The battery hatch in a cart's side wall needs a removable cover, which also carries the operator's pendant. Origin: on the wall's outer face, midway between the cover's screws.

The hatch is 317 wide, from 168 below the origin, where the wall ends, to 152 above. Connector screws show on the wall up to 166 above. The drawer's handle stands 30 mm out of the wall. M6 threads in the wall lie at ±183 across, at heights 0 and ±140. On one side a limit-switch lever sweeps within 184 of the origin, 9 mm off the wall and outward.

Two 12 mm rod hooks for the coiled lead sit at ±100, 135 up, on a steel bar 40 high behind the cover's face. The lead enters through an M16 gland 50 to one side and 93 down. The pendant clings by magnets. Shop knocks; 40 a year.

The magnets call for steel, and 40 a year for laser and press brake. I fold a shallow box from 2 mm DC01, 340 × 345 and 35 deep. That leaves 3 mm over the drawer's handle, and the height hides the connector screws as well as the hatch.

The two upright sides turn outward into ears with six 6.6 holes. The ears are only 2 mm thick and take low button-head screws, so the limit lever passes over them; the box itself, 170 to each side, stays out of its sweep. Top and bottom are single flanges that end 0.5 short of the wall, so the ears alone decide how the cover seats.

The face has two 12.2 holes for the hooks, which are welded here and to the bar behind, so the thin sheet doesn't carry their bending alone. A 16.2 hole takes the gland. Cover, bar and hooks are painted together.

CAD program (FreeCAD, mm):

```python
"""Side cover. z = 0 is the outside of its face, 35 out from the wall; z runs toward the wall, y up, and x to the left as seen from outside."""

import math
import FreeCAD as App
import Part
from FreeCAD import Vector

FLANGE_H = 15
RAIL_Z = FLANGE_H  # top of the rails, on which the treads run
BAY_X = 45
COVER_T, COVER_W, COVER_H, COVER_DEPTH, COVER_Z, COVER_EAR = 2, 340, 345, 35, RAIL_Z + 268, 24
COVER_SCREWS = [(x * (COVER_W / 2 + 13), z * 140) for x in (-1, 1) for z in (-1, 0, 1)]  # M6
HOOK_X = 100
HOOK_Z = RAIL_Z + 403
HOOK_HOLE = 12.2
LEAD_GLAND_AT = (95, RAIL_Z + 175)
SMALL_HOLE = 16.2
CLEARANCE = {3: 3.4, 4: 4.5, 5: 5.5, 6: 6.6, 8: 9, 10: 11, 12: 13.5}
UP = Vector(0, 0, 1)


def fold(middle, out, t, *legs):
    """Section of a folded edge that leaves a flat sheet at middle, toward out. Legs are (angle, flat length); inside radius t."""
    point, way = Vector(*middle, t / 2), Vector(*out, 0)
    axis = way.cross(UP)

    def rotate(v, angle):
        return App.Rotation(axis, angle).multVec(v)

    def end(p, w):
        across = rotate(w, 90) * (t / 2)
        return Part.LineSegment(p + across, p - across).toShape()

    sides, ends = ([], []), [end(point, way)]
    for angle, length in legs:
        centre = point + rotate(way, math.copysign(90, angle)) * (1.5 * t)
        stations = [(centre + rotate(point - centre, a), rotate(way, a)) for a in (0, angle / 2, angle)]
        point, way = stations[-1][0] + stations[-1][1] * length, stations[-1][1]
        for side, turn in zip(sides, (90, -90)):
            a, b, c, d = [p + rotate(w, turn) * (t / 2) for p, w in (*stations, (point, way))]
            side += [Part.Arc(a, b, c).toShape(), Part.LineSegment(c, d).toShape()]
    ends.append(end(point, way))
    return Part.Face(Part.Wire([ends[0], *sides[0], ends[1], *reversed(sides[1])]))


t = COVER_T
x, y = COVER_W / 2 - 2 * t, COVER_H / 2 - 2 * t
cover = Part.makeBox(2 * x, 2 * y, t, Vector(-x, -y, 0))
folds = []
for s in (-1, 1):
    section = fold((s * x, -y), (s, 0), t, (90, COVER_DEPTH - 4 * t), (-90, COVER_EAR - t))
    folds.append(section.extrude(Vector(0, 2 * y, 0)))
    section = fold((-x, s * y), (0, s), t, (90, COVER_DEPTH - 2 * t - 0.5))
    folds.append(section.extrude(Vector(2 * x, 0, 0)))
cover = cover.multiFuse(folds).removeSplitter()

holes = [(px, py, CLEARANCE[6]) for px, py in COVER_SCREWS]
holes.append((BAY_X - LEAD_GLAND_AT[0], LEAD_GLAND_AT[1] - COVER_Z, SMALL_HOLE))
holes += [(s * HOOK_X, HOOK_Z - COVER_Z, HOOK_HOLE) for s in (-1, 1)]
for px, py, d in holes:
    cover = cover.cut(Part.makeCylinder(d / 2, COVER_DEPTH + 2, Vector(px, py, -1)))

result = cover
Part.show(result)
```
